This shaft crosses a 36.5 kg tracked robot. It turns two climbing arms together and carries both front wheels on its ends.

From the robot's middle plane, alike on both sides unless noted:
- Hull bearings 20 x 42 x 12, inner faces at 104 mm; they locate the shaft.
- Seal sleeves, 20 mm bore, from 116 to 128.
- Climbing arms, 20.04 mm bore with 6 mm keyway, from 128 to 160.
- Wheel bearings, 20 mm bore, 7 wide, starting at 162 and 211; an M6 screw and washer hold the outer one.
- On the right only: a torque limiter, 25 mm bore with 8 mm keyway, from 35 to 97.

Loads: 90 N m from the limiter, which one arm may take alone; a 3 g knock on one wheel, 1.07 kN at 212.5 mm.

The shaft is slid in from the right, through the limiter. Mass matters. 40 a year.

The weakest place is the arm's keyseat, 128 mm out. Counting only a 16.5 mm round core there, the knock bends it with 1.07 kN × 84.5 mm = 91 N m, or 206 MPa, and 90 N m twists it with 102 MPa. Together that is about 270 MPa. 7075-T6 carries this at a third of steel's weight.

The arms' keys are 32 mm long. 90 N m at 10 mm radius is 9 kN, which presses 99 MPa on the keyseat's side. An 18 mm key would more than double that.

The middle is 25 mm thick, for the limiter and for shoulders against the hull's bearings. Left of the limiter it narrows to 20 mm, no thicker than the ends, which saves nearly 60 g.

Only the hull bearings' seats are tight, at 20.01 mm. The ends are 19.98, so everything else slides on. The shaft is turned on a centre, and the keyseats are milled.

The model, in FreeCAD:

```python
"""Flipper shaft. Only the seats of the hull's bearings are tight."""

import FreeCAD as App
import Part
from FreeCAD import Vector

PITCH = {2.5: 0.45, 3: 0.5, 4: 0.7, 5: 0.8, 6: 1, 8: 1.25}
LEAD_IN = 0.5
TIGHT = 0.005
KEY_W = 6
LONG_KEY = 32
LIMITER_KEY_W = 8
KEYS = {4: (4, 2.5, 1.8), 6: (6, 3.5, 2.8), 8: (7, 4, 3.3)}  # DIN 6885 A, by width: height, depth in the shaft and in the hub
FLIPPER_ARM_Y = 128
FRONT_BEARING_Y = 104
HUB_BEARINGS_Y = (162, 211)
GEAR_Y = 74
X = Vector(1, 0, 0)
Z = Vector(0, 0, 1)


def half_section(*corners):
    """The outline that a turned piece is revolved from: corners (r, z), or (r, z, chamfer)."""
    points = []
    for k, corner in enumerate(corners):
        here = Vector(corner[0], 0, corner[1])
        if len(corner) == 2:
            points.append(here)
            continue
        for other in (corners[k - 1], corners[(k + 1) % len(corners)]):
            points.append(here + (Vector(other[0], 0, other[1]) - here).normalize() * corner[2])
    return Part.Face(Part.makePolygon(points + points[:1]))


def drill(shape, point, out, d, depth):
    return shape.cut(Part.makeCylinder(d / 2, depth, point, out * -1))


def tap(shape, point, out, m, depth):
    """A blind thread, drilled three pitches deeper."""
    shape = drill(shape, point, out, m, depth)
    return drill(shape, point, out, m - PITCH[m], depth + 3 * PITCH[m])


def keyseat(radius, z, length, width):
    """The outline of a key in the floor of its seat, on the +x side of a shaft."""
    x = radius - KEYS[width][1]
    r = width / 2
    straight = length / 2 - r
    a = Vector(x, -r, z - straight)
    b = Vector(x, -r, z + straight)
    c = Vector(x, r, z + straight)
    d = Vector(x, r, z - straight)
    return Part.Face(Part.Wire([
        Part.LineSegment(a, b).toShape(),
        Part.Arc(b, Vector(x, 0, z + length / 2), c).toShape(),
        Part.LineSegment(c, d).toShape(),
        Part.Arc(d, Vector(x, 0, z - length / 2), a).toShape(),
    ]))


def mirrored(half):
    return [*half, *((r, -z, *rest) for r, z, *rest in half[::-1])]


SHAFT_WAIST = [(13, GEAR_Y - 43), (10, GEAR_Y - 53), (10, 17 - FRONT_BEARING_Y), (13, 7 - FRONT_BEARING_Y)]  # left of the limiter the shaft is no thicker than its ends

end, seat_end = HUB_BEARINGS_Y[1] + 6.7, FRONT_BEARING_Y + 12
shaft = half_section(*mirrored([(0, -end), (9.99, -end, LEAD_IN), (9.99, -seat_end - 1), (10 + TIGHT, -seat_end), (10 + TIGHT, -FRONT_BEARING_Y), (12.5, -FRONT_BEARING_Y, LEAD_IN)])).revolve(Vector(0, 0, 0), Z, 360)
shaft = shaft.cut(half_section(*SHAFT_WAIST).revolve(Vector(0, 0, 0), Z, 360))
for radius, z, width in ((10, -FLIPPER_ARM_Y - LONG_KEY / 2, KEY_W), (10, FLIPPER_ARM_Y + LONG_KEY / 2, KEY_W), (12.5, GEAR_Y, LIMITER_KEY_W)):
    shaft = shaft.cut(keyseat(radius, z, LONG_KEY, width).extrude(X * width))
for point, out in ((Vector(0, 0, end), Z), (Vector(0, 0, -end), Z * -1)):
    shaft = tap(shaft, point, out, 6, 12)

result = shaft.removeSplitter()
Part.show(result)
```
